The rotor arms of a survey drone fold outward by 90° for transport. This is the fixed half of the fold. Datum: the boom's axis and the face where the halves meet.

The boom is a carbon tube, 20 mm outside and 18 mm inside. It ends 5 mm behind the face and has a 3 mm cross hole 11 mm behind it. The arm's half turns on an upright 4 mm pin, 16.5 mm outboard in the plane of the face, with a lug 12 mm high. On the inner side the arm's hook, 4 mm thick, grips an upright 3 mm pin 16.5 mm inboard and 7 mm behind the face. Motor leads pass through in a 14 mm bush.

The rotor pulls up with 35 N, 285 mm ahead of the face. The wing leaves 12.3 mm above the axis and 22.5 mm behind the face.

Outdoor use; four per aircraft, 4,000 a year.

The rotor bends the joint with 35 N x 0.285 m = 10 N m. The faces bear at their upper edge, 12 mm above the axis, and hook and hinge pin hold at mid-height. Together they carry 10 / 0.012 = 830 N, about 415 N each. In double shear that is 29 MPa in the 3 mm pin.

These forces and the close pin spacing call for aluminium 6061-T6, milled from bar. Both pin holes are reamed in one set-up, 0.02 mm under size so that the pins stay put.

The block is 24 mm high and 16 mm long, with a round sleeve 6 mm long behind it. The tube is bonded in a 20.1 mm bore, 17 mm deep, and a 14 mm bore leads on for the bush. M3 threads 11 mm behind the face take a screw whose tip enters the tube's hole and stops it turning. The hinge side is slotted for the arm's lug, the other side for the hook.

CAD program (build123d, mm):

```python
"""Fold base."""

import math
from functools import cache
from build123d import *

BOOM_D = 20
FOLD_HALF = 12
FOLD_HIGH = 12
FOLD_BASE = 22
FOLD_SLEEVE = 22.8
BASE_BLOCK = 16
FOLD_KEY = 11
FOLD_PIN, FOLD_LUG, FOLD_KNUCKLE, FOLD_SEAT, FOLD_BORE = (16.5, 0), 6, 4.5, 5, 14
BOND, LEAD_IN = 0.1, 0.3  # play of a bonded tube; chamfer at its socket
DOWEL_PRESS = 0.02  # a pin's hole is reamed so much under size
HOOK_CATCH = (-16.5, -7)
HOOK_THICK = 4
CUT = Mode.SUBTRACT
Y = Vector(0, 1, 0)
Z = Vector(0, 0, 1)


def block(x0, x1, y0, y1, z0, z1):
    return Solid.make_box(abs(x1 - x0), abs(y1 - y0), abs(z1 - z0), Plane((min(x0, x1), min(y0, y1), min(z0, z1))))


def bar(a, b, d, d2=None):
    """A cylinder, or a cone, from a to b."""
    a, b = Vector(a), Vector(b)
    if d2 is None:
        return Solid.make_cylinder(d / 2, (b - a).length, Plane(a, z_dir=b - a))
    return Solid.make_cone(d / 2, d2 / 2, (b - a).length, Plane(a, z_dir=b - a))


def post(x, y, z0, z1, d, draft=0.0):
    """An upright round of diameter d at z0 that narrows toward z1 by the draft angle."""
    return bar((x, y, z0), (x, y, z1), d, d - 2 * abs(z1 - z0) * math.tan(math.radians(draft)) if draft else None)


def outline(points, radius=0.0):
    """A face through corners (x, y) or (x, y, radius), anticlockwise whichever way they are given."""
    if sum(a[0] * b[1] - a[1] * b[0] for a, b in zip(points, points[1:] + points[:1])) < 0:
        points = points[::-1]
    face = Face(Wire.make_polygon([p[:2] for p in points]))
    for p in points:
        if r := p[2] if len(p) > 2 else radius:
            face = face.fillet_2d(r, [min(face.vertices(), key=lambda v: math.dist((v.X, v.Y), p[:2]))])
    return face


def prism(face, start, end, plane=Plane.XY, draft=0.0):
    """The face laid on the plane and extruded from start to end, narrowing by the draft angle."""
    if not draft:
        return plane * Solid.extrude(face.translate((0, 0, start)), Z * (end - start))
    solid = Solid.extrude_taper(face, Z * abs(end - start), draft)
    return plane * (solid if end > start else solid.mirror(Plane.XY)).translate((0, 0, start))


def turned(profile):
    """The profile (radius, z) revolved about z."""
    return Solid.revolve(Plane.XZ * outline(profile), 360, Axis.Z)


def facing(origin, z):
    return Location(Plane(origin, z_dir=z))


def fold_base_outline(ears=True):
    x, reach, root = FOLD_PIN[0], FOLD_KNUCKLE, 5.5
    ear = [(-FOLD_HALF, -14.5, root), (-20.5, -11, 2), (-20.5, -3, 2), (-FOLD_HALF - 3, 0)] if ears else [(-FOLD_HALF, 0)]
    return outline([(-FOLD_HALF, -FOLD_BASE, 1), *ear, (10.2, 0, root), (x - 1.5, reach, 4.2), (x + reach, reach, 0.5),
                    (x + reach, -5, 3), (FOLD_HALF, -15, root), (FOLD_HALF, -FOLD_BASE, 1)])


HOOK_SLOT = HOOK_THICK / 2 + 0.15
KNUCKLE_FLOOR = [(4, 0), (8.4, 0), (FOLD_HALF, -3.2), (FOLD_HALF, -FOLD_BASE)]


def tube_socket(mouth):
    """The seat of a bonded tube with its lead-in, and the cable way through to the split."""
    r, deep = (BOOM_D + BOND) / 2, abs(mouth) - FOLD_SEAT
    tool = turned([(0, 0), (r + LEAD_IN, 0), (r, LEAD_IN), (r, deep), (FOLD_BORE / 2, deep), (FOLD_BORE / 2, abs(mouth) + 1), (0, abs(mouth) + 1)])
    return tool.moved(facing((0, mouth, 0), -Y * mouth))


@cache
def make_fold_base():
    with BuildPart() as base:
        extrude(fold_base_outline(False), amount=FOLD_HIGH, both=True)
        extrude(fold_base_outline(), amount=FOLD_LUG, both=True)
        add(prism(outline([*KNUCKLE_FLOOR, (30, -FOLD_BASE), (30, 10), (4, 10)]), -FOLD_LUG - 0.1, FOLD_LUG + 0.1), mode=CUT)
        add(block(-30, 30, -BASE_BLOCK, -40, -20, 20), mode=CUT)
        add(bar((0, -BASE_BLOCK, 0), (0, -FOLD_BASE, 0), FOLD_SLEEVE))
        add(block(-30, -FOLD_HALF, -40, 40, -HOOK_SLOT, HOOK_SLOT), mode=CUT)
        add([tube_socket(-FOLD_BASE), post(0, -FOLD_KEY, -20, 20, 3), post(*FOLD_PIN, -20, 20, 4 - DOWEL_PRESS), post(*HOOK_CATCH, -20, 20, 3 - DOWEL_PRESS)], mode=CUT)
    return base.part


result = make_fold_base()
```
